The left door of a feeder cabinet closes an opening in its sheet front. Datum: the hinge axis at mid-height; x toward the free edge, z up.

- The opening runs from x 16 to x 220 and z ±313.5, with 45 mm corner radii. The front is 1.2 mm thick, and the door must lie flush in it.
- A hinge rail, 400 mm high, is welded to the back at x 24 to 44. It must not show from outside.
- A latch keeper is welded on at x 158 to 178, z 277 to 298.
- A safety magnet, 26 × 36 mm, stands at x 202, z −241.
- A stop behind the free edge takes the closing blow.
- Barn air, washing, milk splashes; grey colour. 150 a year.

A door that lies flush and shows no hinge can be a plain flat plate; everything else is fixed to its back. It has the front's own thickness, 1.2 mm, so both faces line up when it rests on the stop.

The outline follows the opening with a 2 mm gap all round, which leaves room for the coating and for setting the hinges. That makes it 200 × 623 mm with 43 mm corners. The magnet reaches to x 215, 3 mm short of the door's free edge, so it just stays behind the plate.

Such a thin plate would be limp alone, but the 400 mm rail stiffens the hinge side, and the stop supports the other.

It is laser cut from stainless steel 304 without holes and powder coated after welding. If the coating is chipped, the steel beneath does not rust.

CAD program (FreeCAD, mm):

```python
"""Left door, drawn flat: x runs from the hinge axis to the free edge, y is up (the brief's z), and the outer face lies on z = 0."""

import FreeCAD as App
import Part
from FreeCAD import Vector

THIN = 1.2
DOOR_IN, DOOR_OUT, DOOR_LOW, DOOR_HIGH, DOOR_R, DOOR_GAP = 36, 240, 38, 665, 45, 2
DOOR_PIVOT_OUT = 16
DOOR_X = DOOR_OUT + DOOR_PIVOT_OUT

width = DOOR_OUT - DOOR_IN - 2 * DOOR_GAP
height = DOOR_HIGH - DOOR_LOW - 2 * DOOR_GAP

door = Part.makeBox(width, height, THIN, Vector(DOOR_X - DOOR_OUT + DOOR_GAP, -height / 2, -THIN))
corners = [e for e in door.Edges if e.BoundBox.ZLength > THIN / 2]
door = door.makeFillet(DOOR_R - DOOR_GAP, corners)

result = door
Part.show(result)
```
